This is the backbone of a welding robot's 12 m floor track, made as two equal lengths butted at mid-track and turned end for end. We need 120 a year.

Measure from the underside and the butted end. Feet are welded on every 983 mm, starting at the butt. A shelf on each side, 250 wide and 20 thick, has its top at 310 and its outer edge 500 from the centre line; the shelves carry the rails. The drive pinion's screw passes over the top at 325.

The carriage puts 9 kN m of twist on it anywhere between feet; it may twist no more than 0.1 mrad there. An end stop stands on top, fixed at 5,915, 65 either side of centre, and takes a 190 J buffer blow. An overtravel switch sits at 5,765, fixed 14 either side of centre. Its lead needs a covered way, and leaves below, 250 from the butt. An earth connection is needed there, on one side.

Twist rules, so I want a closed section. The shelves fix the width at 500, and 320 of height stays 5 mm under the pinion's screw. With a 12 mm wall the torsion constant is 6.8 × 10⁸ mm⁴. Twist midway between feet is 9 × 10⁶ × 983 / (4 × 80,000 × 6.8 × 10⁸) = 0.04 mrad, inside the limit.

500 × 320 is not a standard tube size, and the side of a 500 × 300 ends too low for the shelves. So each length is a box welded from 12 mm S355 plate, then sawn to 6,000: two sides 320 high, with top and bottom 476 wide between them. The four corner welds are fully penetrated and ground flush outside. The corners come out square, not rounded as modelled; the torsion constant stands. It welds well to feet and shelves.

The 12 mm wall also takes threads directly: two M12 for the end stop, two M4 for the switch and an M6 for earth. A 12 mm hole under the switch lets its lead in, and a 25 mm hole underneath lets it out. All holes are drilled after the bed is welded, so they don't move with the weld shrinkage. The mark for the carriage's zero isn't part of this piece. Both lengths are identical, so a mark in each would show a false zero 2,920 mm from the true one. I ask the designer of the welded bed to put a single mark on the bed's drawing, to be drilled with the other holes: 3 mm across and 1.5 deep, on top at the centre line, 1,460 from the butt, on the length whose earth thread faces away from the drive pinion's side.

The model, in CadQuery:

```python
"""Bed tube. Its underside is z = 0; y = 0 is its mid-length, and the butted end lies at y = +3000."""

import cadquery as cq

TRACK = 12000
MODULE = TRACK / 2  # two halves, butt welded, as the saw takes 6 m
TRAVEL, OVERRUN = 10630, 85  # the controller's stroke, and the way on to the buffer at each end
TUBE_W, TUBE_H, TUBE_WALL, TUBE_R = 500, 320, 12, 18
STOP_SCREWS = (130, 35)
BUFFER_H = 60
SWITCH, SWITCH_BEFORE = (40, 26, 14), 55  # the overtravel switch trips more than one braking distance ahead of the buffer
EARTH_SCREW = 6
EARTH_H = 235
DOG = (120, 120, 55)
DOG_Y = 360


def row(count, pitch):
    return [(k - (count - 1) / 2) * pitch for k in range(count)]


BUFFER_FACE = TRAVEL / 2 + OVERRUN + DOG_Y + DOG[1] / 2  # from mid-track
STOP_Y, SWITCH_Y = MODULE / 2 - BUFFER_FACE - BUFFER_H, MODULE / 2 - BUFFER_FACE + SWITCH_BEFORE  # from the tube's mid-length
STOP_SPOTS = [(x, -STOP_SCREWS[1]) for x in row(2, STOP_SCREWS[0])]
LEAD_OUT = 250  # from mid-track
# The carriage's zero mark is drilled in the welded bed, on one length only

bore = (
    cq.Workplane("XY", origin=(0, 0, TUBE_WALL))
    .box(TUBE_W - 2 * TUBE_WALL, MODULE, TUBE_H - 2 * TUBE_WALL, centered=(True, True, False))
    .edges("|Y")
    .fillet(TUBE_R - TUBE_WALL)
)
tube = (
    cq.Workplane("XY")
    .box(TUBE_W, MODULE, TUBE_H, centered=(True, True, False))
    .edges("|Y")
    .fillet(TUBE_R)
    .cut(bore)
)

top = cq.Workplane("XY", origin=(0, 0, TUBE_H))
underside = cq.Workplane("XY")
side = cq.Workplane("YZ", origin=(-TUBE_W / 2, 0, 0))

stop_holes = top.pushPoints([(x, STOP_Y + y) for x, y in STOP_SPOTS]).circle(12 / 2).extrude(-TUBE_WALL)
switch_holes = top.pushPoints([(x, SWITCH_Y) for x in row(2, SWITCH[0] - 12)]).circle(4 / 2).extrude(-TUBE_WALL)
switch_lead_hole = top.pushPoints([(0, SWITCH_Y)]).circle(12 / 2).extrude(-TUBE_WALL)
lead_out_hole = underside.pushPoints([(0, MODULE / 2 - LEAD_OUT)]).circle(25 / 2).extrude(TUBE_WALL)
earth_hole = side.pushPoints([(MODULE / 2 - LEAD_OUT, EARTH_H)]).circle(EARTH_SCREW / 2).extrude(TUBE_WALL)

result = (
    tube.cut(stop_holes)
    .cut(switch_holes)
    .cut(switch_lead_hole)
    .cut(lead_out_hole)
    .cut(earth_hole)
)
```
